- Sets the running play in height of a carriage that grips the edge of a rail.
- It lies between a spacer strip, 14.5 x 50 mm, and the plate below it. The two are clamped by two M4 screws 35 mm apart, 5 mm from the strip's outer edge.
- Without it, the channel and the taped rail are nominally equal in height. The play wanted is nominally 0.2 mm, and 0.1 where the rail, a beam's flange, is thickest; uneven sheets may call for a shim of anything from none to 0.5.
- Users must be able to change it from the outer side with the nuts only slackened. It must not creep out afterwards.
- It must not reach past the strip toward the rail.
- Clamped flat, no other load. Dry rooms.
- 40 a year in the nominal thickness.

Where strip and rail are equally thick, the play equals the shim's thickness, so the piece is a film of known gauge: 0.2 mm PET, cut by laser. Other gauges use the same outline.

It covers the spacer strip exactly, 14.5 x 50 mm, so the clamped layers stay parallel and nothing touches the rail. Its openings let it shift 0.25 mm toward the rail, and 0.9 mm outward, as the screws dip into the mouths of the slots. Pushed right in, it could stand past the strip. It is therefore set flush with the strip's outer edge before the nuts are tightened.

To go in from outside past screws that stay in place, it has two slots open toward the rail. Each ends in a 4.5 mm square opening round its screw. The slots are 3 mm wide, narrower than the 4 mm screws. Thin film flexes enough to let a screw through, then closes behind it, so the shim stays put even while the nuts are loose. A slot as wide as the screw would let it slide out.

The model, in FreeCAD:

```python
"""Shim. Lies between the spacer strip and the plate below it; with the nuts slackened it is changed from the side, as its slots flex past the screws.

The origin is midway between the two screws; the outer edge lies toward +X, the rail toward -X.
"""

import FreeCAD as App
import Part
from FreeCAD import Vector

M4_HOLE = 4.5
FLANGE_WIDTH = 40
RAIL_TAPE = 0.2
SPACER_TAPE = 0.2
SHIM = 0.2  # gives the play in height; chosen from none to 0.5, for 0.1 of play where the flange is thickest
SHIM_SLOT = 3  # narrower than the screws, so that the shim stays on them
SIDE_PLAY = 0.1  # set on the rail with a feeler: the screw holes let each spacer shift by 0.3
CARRIAGE_WIDTH = 70
CARRIAGE_LENGTH = 50
SCREWS_ACROSS = 60
SCREWS_ALONG = 35
SPACER_INSIDE = FLANGE_WIDTH / 2 + RAIL_TAPE + SIDE_PLAY + SPACER_TAPE
SPACER_WIDTH = CARRIAGE_WIDTH / 2 - SPACER_INSIDE
SCREW_INSET = (CARRIAGE_WIDTH - SCREWS_ACROSS) / 2

shim = Part.makeBox(SPACER_WIDTH, CARRIAGE_LENGTH, SHIM, Vector(SCREW_INSET - SPACER_WIDTH, -CARRIAGE_LENGTH / 2, 0))
for y in (-SCREWS_ALONG / 2, SCREWS_ALONG / 2):
    shim = shim.cut(Part.makeBox(M4_HOLE, M4_HOLE, SHIM, Vector(-M4_HOLE / 2, y - M4_HOLE / 2, 0)))
    shim = shim.cut(Part.makeBox(SPACER_WIDTH, SHIM_SLOT, SHIM, Vector(-SPACER_WIDTH, y - SHIM_SLOT / 2, 0)))

result = shim
Part.show(result)
```
